Datum: joint plane x = 0, outboard positive; y back and z up, from the perch's centre at table height. Sizes in mm.
- Left half of the rigid body inside a plush bird; 200,000 a year. The head takes 30 N pushes.
- Coat: 1 thick, outside half-width 34 at the head, 52 at the shoulder.
- Other half: 2.3 x 8 screws arrive at (y, z) (-22, 164), (40, 72), (-42, 70), through 5.2 sockets 2 deep.
- Perch post: 26 x 16, top at z 59, centred; from x 0 outboard its sides slope in and its top slopes down by 0.6 degrees. M3 screw upward; nut 5.5 across flats, 4 high. Two 0.9 leads emerge at about x 7, y 5.2.
- Gearbox: face x 9.5; 3 mm pegs at (-16, 128), (-20, 78.5).
- Lower beak: 25 wide, on a 2 x 36 pin at (-72, 155). Upper beak's 2.3 screw: (-75, 170), through a tongue between the halves, 1.8 thick and 9.1 high there.
- Spring hook: x 11.4, (-37.2, 150.6).
- Wing lever: 4.2 thick and 9.6 high at the wall, on a 2 mm pin along y at (38, -4, 115). Swings -2 to 21 degrees, and its weight sags it about 3 lower; stop it just beyond.
- Eye washer: 15 across, at (30, -68, 174).

This half carries pivots, so it is a stiff ABS moulding with a 1.2 mm wall that follows the inside of the coat.

Screw and peg pillars are 7.4 mm outside and cored to 5.4 mm from the outer side, which leaves about 1 mm of wall. The screw pillars' threaded ends stay thick: 2.8 mm round the pilot hole, for 3.4 mm at the joint screws and 5.1 mm at the beak's. They cool last, and any sink mark there is out of sight. A 0.9 mm rib ties each of the three joint screws' pillars to the rim. Their ends carry 4.95 mm spigots that stand 2 mm past the joint and line up the halves.

Two walls flank the post with 0.1 mm play, and a 2.2 mm shelf rests on its top. A pocket above the shelf traps half the nut, and a 1.6 mm slot passes the leads.

The wing's slot is about 4.6 x 15.8 mm at the outer face. Its ends are the stops, so the shell takes the push on a forced wing. The wing's pin presses into 1.98 mm holes, reached by a punch from behind.

A 16 mm well sinks the eye's washer below the coat. A peg of about 2 mm takes the spring's hook.

The part in build123d (millimetres):

```python
"""Body shell left. It is built at negative x: outboard is -x here, and y and z are the brief's."""

from functools import cache
from math import atan2, cos, hypot, pi, radians, sin, tan
from build123d import *

DRAFT = 1.0
DEEP_DRAFT = 0.6  # wells, bosses and other slim cores
CORNER_R, ROOT_R = 0.8, 0.5  # inside corners of the ABS mouldings, and the roots of their ribs
LOG_R = 30
LOG_AXIS_Z = 10
LOG_TOP = LOG_AXIS_Z + LOG_R
POST_W = 26
POST_D = 16
POST_TOP = 59
POST_PLAY = 0.1
POST_SCREW_L, POST_SCREW_HOLE, NUT_FLATS, NUT_CORNERS, NUT_H = 10, 3.4, 5.5, 6.4, 4  # M3 with an ISO 10511 nut
LEAD_X = -7
LEAD_Y = 5.2
LEAD_SLOT_W = 1.6
RIB_T = 0.9
PILOT_D, CLEAR_D, BOSS_D, WELL_D, WELL_BORE = 1.85, 2.6, 5, 7.4, 5.4
RIBS = (
    (-68, 206, -60, 207, 4), (-80, 201, -45, 205, 16.5), (-90, 189, -31, 197, 28), (-91, 174, -20, 184, 34),
    (-86, 157, -8, 171, 38), (-80, 140, 7, 160, 42), (-77, 120, 22, 147, 48), (-74, 98, 34, 132, 52),
    (-63, 74, 44, 116, 51), (-43, 53.5, 52, 100, 47), (-16, 42, 58, 86, 40), (12, 41.5, 62, 75, 30),
    (37, 46.5, 63, 66, 18), (55, 54, 61, 60, 4))
PLUSH_T = 1
SHELL_WALL, WELL_FLOOR = 1.2, 1.5
EYE = Location((31.4, -68.4, 174.5)) * Rot(0, 0, -23) * Rot(0, 85, 0)
EYE_GRIP = 1.1
EYE_SEAT_D, EYE_SEAT_X = 16, 25  # a well in the shell takes the washer
WASHER_T = 1.2
JAW_HALF = 12.5
BEAK_PIVOT = (-72, 155)
BEAK_LEVER = 15
BEAK_LEVER_ANGLE = 35
WING_X = 38
WING_Y = -4
WING_Z = 115
WING_HUB = 4
WING_SLOT = (-6.8, 9.4)  # from the pivot's height: stops at -8 and 22 degrees
LUG_HALF = 4.4
PIN_WAY_D = 3.8
SHAFT_D = 2
LEAD_IN = 0.6
ROD_D = 1.5
ROD_X = 15
BOX_ROOM = 8
BOX_WALL = 1.5
BOX_HALF = BOX_ROOM + BOX_WALL


def polar(start, length, angle):
    return start[0] + length * cos(radians(angle)), start[1] + length * sin(radians(angle))


CRANK = (-22, 113)
BEAK_PIN = polar(BEAK_PIVOT, BEAK_LEVER, BEAK_LEVER_ANGLE)
SPRING_L = 20
SPRING_HOOK = 3
SPRING_X = -11.4
SPRING_ANGLE, SPRING_PEG_D, HOOK_ROOM = 150, 2, 5.6  # the hook lies between the peg's pillar and a sleeve of the other shell
SPRING_PEG = polar(BEAK_PIN, SPRING_L + 2 * SPRING_HOOK, SPRING_ANGLE + 180)
BOX_PEGS, BOX_PEG_D = [(-16, 128), (-20, 78.5)], 3
SHELL_SCREWS = [(-22, 164), (40, 72), (-42, 70)]
SHELL_RIBS = [45, -70, -135]  # the way, in degrees, that a rib runs from each screw's pillar to the rim
BEAK_SCREW, BEAK_GRIP, BEAK_SEAT_X, BEAK_THREAD = (-75, 170), 0.95, 2.15, 5.1
SPIGOT_X = 2
SHELL_SEAT_X = 3.8
SHELL_THREAD_X = -4.4
SHELF_T, SHELF_WEB = 2.2, 1.2
PALATE_Z, PALATE_Y = 162.3, -77  # a rib along the top of the mouth, which ties its corners
MOUTH = [(-100, 141), (-69, 141), (-72, 148), (-75, 152), (-75, PALATE_Z), (-100, PALATE_Z)]
TONGUE_H = 9
BEAK_PIN_L = 36


def across(x, place=(0, 0)):
    """A plane square to the shafts: its own x and y are the product's y and z."""
    return Plane((x, *place), x_dir=(0, 1, 0), z_dir=(1, 0, 0))


def taper(start, end, d, draft=0.0):
    """A round plug from start to end, d across at start, that widens by the draft."""
    way = Vector(end) - Vector(start)
    seat = Plane(start, z_dir=way)
    if not draft:
        return Solid.make_cylinder(d / 2, way.length, seat)
    return Solid.make_cone(d / 2, d / 2 + way.length * tan(radians(draft)), way.length, seat)


def lead_in(mouth, way, d):
    """The chamfer at the mouth of a hole that runs along way; it begins a little outside."""
    way = Vector(way)
    return taper(Vector(mouth) + way * (LEAD_IN + 0.1), Vector(mouth) - way * 0.1, d - 0.2, 45)


def block(x0, x1, y0, y1, z0, z1):
    return Solid.make_box(abs(x1 - x0), abs(y1 - y0), abs(z1 - z0), Plane((min(x0, x1), min(y0, y1), min(z0, z1))))


def prism(plane, outline, depth, draft=0.0):
    """A straight-sided outline raised from the plane by depth; it narrows by the draft."""
    ring = [Vector(*p) for p in outline]
    hand = 1 if sum(a.cross(b).Z for a, b in zip(ring, ring[1:] + ring[:1])) > 0 else -1
    top = []
    for a, p, b in zip(ring[-1:] + ring, ring, ring[1:] + ring[:1]):
        m, n = (Vector(0, 0, hand).cross(side).normalized() for side in (p - a, b - p))
        top.append(p + (m + n) * (abs(depth) * tan(radians(draft)) / (1 + m.dot(n))) + Vector(0, 0, depth))
    return facets([plane.from_local_coords(p) for p in ring], [plane.from_local_coords(p) for p in top])


def facets(foot, top):
    """The solid between two outlines whose sides are parallel."""
    sides = [(foot[k - 1], foot[k], top[k], top[k - 1]) for k in range(len(foot))]
    return Solid(Shell([Face(Wire.make_polygon(corners)) for corners in (foot, top, *sides)])).fix()


def oblong(x0, x1, y0, y1):
    return [(x0, y0), (x1, y0), (x1, y1), (x0, y1)]


def level(shape, axis, at):
    """The edges that lie wholly at one place along an axis."""
    return shape.edges().filter_by(lambda edge: all(abs((edge @ t).dot(axis.direction) - at) < 1e-3 for t in (0, 0.3, 1)))


def eased(plug, axis, at, r):
    """A plug with the edges of one end rounded."""
    return plug.fillet(r, level(plug, axis, at))


def ribs(lift, rows=RIBS):
    """The ribs moved outward by lift, square to the surface: middle, the way to the back, and half width."""
    ring = [Vector(0, *r[:2]) for r in rows] + [Vector(0, *r[2:4]) for r in reversed(rows)]
    moved = []
    for a, p, b in zip(ring[-1:] + ring, ring, ring[1:] + ring[:1]):
        along = (p - a).normalized() * (b - p).length + (b - p).normalized() * (p - a).length
        moved.append(p + along.cross(Vector(1, 0, 0)).normalized() * lift)
    middles = [(ring[k] + ring[-1 - k]) / 2 for k in range(len(rows))]
    out = []
    for k, row in enumerate(rows):
        middle, way = (moved[k] + moved[-1 - k]) / 2, (moved[-1 - k] - moved[k]) / 2
        if k in (0, len(rows) - 1):
            half = row[4] * way.length / (ring[k] - middles[k]).length
        else:
            normal = way.cross(Vector(1, 0, 0)).normalized()
            steps = [((rows[j + 1][4] - rows[j][4]), (middles[j + 1] - middles[j]).dot(normal)) for j in (k - 1, k)]
            slope = tan(sum(atan2(*step) for step in steps) / 2)
            half = row[4] + lift * hypot(1, slope) + slope * (middle - middles[k]).dot(normal)
        out.append((middle, way, half))
    return out


def rib_arc(middle, way, half, side):
    """Half a rib, from the back round one side to the front."""
    turns = [k * pi / 8 for k in range(9)]
    points = [middle + way * cos(t) + Vector(side * half * sin(t), 0, 0) for t in turns]
    return Edge.make_spline(points, [Vector(way_x * side * half, 0, 0) for way_x in (1, -1)], parameters=turns, scale=False)


@cache
def half_form(lift, side, past=0):
    """One side of the bird; past carries it on beyond the middle."""
    wires = []
    for m, way, half in ribs(lift):
        shift = Vector(-side * past, 0, 0)
        corners = [m - way, m - way + shift, m + way + shift, m + way] if past else [m - way, m + way]
        wires.append(Wire([rib_arc(m, way, half, side), *(Edge.make_line(a, b) for a, b in zip(corners, corners[1:]))]))
    return Solid.make_loft(wires)


def shell_wells(side):
    """The hollow pillars of a shell: place, how far the tip stands from the middle, and the floor's thickness."""
    tip, seat = (0.2, SHELL_SEAT_X) if side > 0 else (1, -SHELL_THREAD_X)
    wells = [(place, tip, seat - tip) for place in SHELL_SCREWS] + [(place, BOX_HALF + 0.05, WELL_FLOOR) for place in BOX_PEGS]
    wells.append((BEAK_SCREW, BEAK_GRIP, BEAK_SEAT_X - BEAK_GRIP if side > 0 else BEAK_THREAD))
    if side > 0:  # keepers that hold the rod in its holes, and the spring's hook on its peg
        rod = [(place, ROD_X + ROD_D / 2 + 0.4, WELL_FLOOR) for place in (CRANK, polar(BEAK_PIVOT, BEAK_LEVER, BEAK_LEVER_ANGLE + 5))]
        return wells + rod + [(SPRING_PEG, 1, WELL_FLOOR)]
    return wells + [(SPRING_PEG, HOOK_ROOM / 2 - SPRING_X, WELL_FLOOR)]


def nut_pocket():
    return oblong(-NUT_FLATS / 2 - 0.1, NUT_FLATS / 2 + 0.1, POST_TOP + SHELF_T, POST_TOP + SHELF_T + NUT_H + 0.2)


def post_socket(side):
    """Two walls and a shelf that bears on the post's top; a hollow pillar on the shelf traps the nut."""
    inner, top, foot = POST_D / 2 + POST_PLAY, POST_TOP + SHELF_T, LOG_TOP - 5
    half = [(NUT_FLATS / 2 + 0.1 + SHELF_WEB, top + NUT_H + 0.2 + SHELF_WEB), (NUT_FLATS / 2 + 0.1 + SHELF_WEB, top - 0.5), (inner + SHELF_WEB, top - 0.5),
            (inner + SHELF_WEB, foot), (inner, foot), (inner, POST_TOP)]
    return prism(across(-side * 2), half + [(-y, z) for y, z in reversed(half)], side * 52, -DEEP_DRAFT)


def eye_well(side, wall=0):
    _, y, z = (EYE * Pos(0, 0, -EYE_GRIP - WASHER_T / 2)).position
    return taper((side * (EYE_SEAT_X - wall), y, z), (side * 45, y, z), EYE_SEAT_D + 2 * wall, DRAFT)


@cache
def shell_room(side):
    """The inside of a shell, less its pillars, ribs and the post's socket, whose roots are rounded."""
    inside = half_form(-PLUSH_T - SHELL_WALL, side, 1)
    pillars = [taper((side * tip, *place), (side * 60, *place), WELL_D, DEEP_DRAFT) for place, tip, _ in shell_wells(side)]
    pillars.append(taper((side * (JAW_HALF + 0.25), *BEAK_PIVOT), (side * 40, *BEAK_PIVOT), BOSS_D + 1, DEEP_DRAFT))
    for place, way in zip(SHELL_SCREWS, SHELL_RIBS):
        rib = [polar(polar(place, along, way), aside, way + 90) for along, aside in oblong(0, 30, -RIB_T / 2, RIB_T / 2)]
        pillars.append(prism(across(side * SPIGOT_X), rib, side * 45, -DEEP_DRAFT))
    lugs = [prism(across(side * (WING_X - 3.5), (WING_Y, WING_Z)), oblong(-LUG_HALF - 0.2, LUG_HALF + 0.2, -3.4, 3.4), side * 20, -DEEP_DRAFT),
            prism(across(side * 0.1), oblong(-100, PALATE_Y, PALATE_Z + 0.1, PALATE_Z + 0.1 + SHELL_WALL), side * 30, -DEEP_DRAFT),
            prism(across(side * (POST_W / 2 + POST_PLAY)), oblong(-SHELF_WEB / 2, SHELF_WEB / 2, LOG_TOP, POST_TOP + 0.5), side * 35, -DEEP_DRAFT)]
    if side < 0:
        lugs.append(taper((SPRING_X + HOOK_ROOM, *SPRING_PEG), (SPRING_X - HOOK_ROOM, *SPRING_PEG), SPRING_PEG_D - 0.2, DRAFT))
    with BuildPart(mode=Mode.PRIVATE) as room:
        add(inside)
        add(post_socket(side), mode=Mode.SUBTRACT)
        fillet(room.edges().filter_by(lambda edge: side * edge.center().X > 0 and abs(edge.center().Y) < POST_D and edge.center().Z < POST_TOP + POST_D), ROOT_R)
        add(pillars, mode=Mode.SUBTRACT)
        fillet(room.edges(Select.NEW), ROOT_R)
        add(block(-side, side * 0.1, -POST_D, POST_D, LOG_TOP, POST_TOP + POST_D) & inside)
        add([*lugs, eye_well(side, SHELL_WALL)], mode=Mode.SUBTRACT)
    return room.part


def shell_bores(side):
    """What is cored from outside: the pillars' insides, and the well for the eye's washer."""
    bores = [eased(taper((side * (tip + floor), *place), (side * 65, *place), WELL_BORE, DEEP_DRAFT), Axis.X, side * (tip + floor), ROOT_R - 0.1) for place, tip, floor in shell_wells(side)]
    bores.append(taper((side * (BEAK_PIN_L / 2 + 1.5), *BEAK_PIVOT), (side * 40, *BEAK_PIVOT), 2.4, DEEP_DRAFT))
    hollow = prism(across(side * (NUT_CORNERS / 2 + WELL_FLOOR)), nut_pocket(), side * 45, -DEEP_DRAFT)
    return bores + [hollow.fillet(ROOT_R, hollow.edges()), eased(eye_well(side), Axis.X, side * EYE_SEAT_X, CORNER_R)]


def post_hole(side):
    half = POST_D / 2 + POST_PLAY + 0.05
    return prism(across(-side), oblong(-half, half, LOG_TOP, LOG_TOP + 8), side * (POST_W / 2 + POST_PLAY + 1.05), DEEP_DRAFT)


def shell_openings(side):
    """What is cored from the middle: mouth, nut, the slot for the leads, and the small holes with their lead-ins."""
    middle, (y, z), gap, way = across(-side), BEAK_SCREW, TONGUE_H / 2 + 0.35, (side, 0, 0)
    cuts = [prism(middle, MOUTH, side * (JAW_HALF + 1.9), 3), block(-side, side * 1.15, -100, y - 6, z - gap, z + gap),
            prism(middle, nut_pocket(), side * (NUT_CORNERS / 2 + 1.15)), taper((0, 0, POST_TOP - 1), (0, 0, POST_TOP + POST_SCREW_L), POST_SCREW_HOLE),
            taper((side * 10, *BEAK_PIVOT), (side * (BEAK_PIN_L / 2 + 0.3), *BEAK_PIVOT), SHAFT_D + 0.1), lead_in((side * (JAW_HALF + 0.25), *BEAK_PIVOT), way, SHAFT_D + 0.1)]
    for place in BOX_PEGS:
        cuts += [taper((side * (BOX_HALF - 1), *place), (side * (BOX_HALF + 0.05 + WELL_FLOOR), *place), BOX_PEG_D + 0.2), lead_in((side * (BOX_HALF + 0.05), *place), way, BOX_PEG_D + 0.2)]
    cuts.append(taper((BEAK_SEAT_X, y, z), (0, y, z), CLEAR_D) if side > 0 else taper((-BEAK_GRIP - BEAK_THREAD, y, z), (0, y, z), PILOT_D - 0.05, DEEP_DRAFT))
    for place in SHELL_SCREWS:
        if side > 0:
            cuts += [taper((SPIGOT_X, *place), (SPIGOT_X - 1.2, *place), BOSS_D + 0.2), taper((SPIGOT_X - 1.2, *place), (0, *place), BOSS_D + 0.2, 35),
                     taper((0, *place), (SHELL_SEAT_X, *place), CLEAR_D)]
        else:
            cuts.append(taper((SHELL_THREAD_X, *place), (SPIGOT_X + 1, *place), PILOT_D - 0.05, DEEP_DRAFT))
    if side > 0:
        end = SPRING_X + HOOK_ROOM / 2
        cuts += [taper((1 + WELL_FLOOR, *SPRING_PEG), (end - 0.1, *SPRING_PEG), SPRING_PEG_D + 0.2, DEEP_DRAFT), lead_in((end, *SPRING_PEG), way, SPRING_PEG_D + 0.4)]
    else:
        cuts.append(prism(middle, oblong(LEAD_Y - LEAD_SLOT_W / 2, LEAD_Y + LEAD_SLOT_W / 2, POST_TOP - 1, POST_TOP + SHELF_T + 0.5), LEAD_X - 3, DEEP_DRAFT))
    return cuts


def wing_slot(side):
    """Its ends stop a wing that is forced up or down; the flapping wing, sagged by its weight, stays clear of both."""
    half = WING_HUB / 2 + 0.5
    return prism(across(side * 30, (WING_Y, WING_Z)), oblong(-half, half, *WING_SLOT), side * 24, DEEP_DRAFT)


def shell_spigots(side):
    """What stands out past the joint: the left shell's spigots, and the right one's sleeve over the end of the spring's peg."""
    if side > 0:
        return [taper((SPRING_X + HOOK_ROOM / 2, *SPRING_PEG), (1.5, *SPRING_PEG), BOSS_D, DRAFT)]
    return [taper((SPIGOT_X, *place), (-1.5, *place), BOSS_D - 0.05, DRAFT) for place in SHELL_SCREWS]


def wing_pin_way(side):
    """The wing pin is set from inside the open shell, and a punch through the back presses it in until its head meets the rear lug."""
    x, face = side * WING_X, WING_Y + LUG_HALF
    return taper((x, WING_Y - 6, WING_Z), (x, face, WING_Z), SHAFT_D - 0.02) + taper((x, face - 0.3, WING_Z), (x, face, WING_Z), SHAFT_D - 0.02, 45) + taper((x, face, WING_Z), (x, 90, WING_Z), PIN_WAY_D, DEEP_DRAFT)


side = -1

with BuildPart() as half:
    add(half_form(-PLUSH_T, side, 0.5))
    split(bisect_by=Plane.YZ, keep=Keep.TOP if side > 0 else Keep.BOTTOM)
    add(shell_room(side), mode=Mode.SUBTRACT)
    add(shell_spigots(side))
    add([*shell_bores(side), *shell_openings(side), post_hole(side), wing_slot(side), wing_pin_way(side)], mode=Mode.SUBTRACT)

result = half.part
```
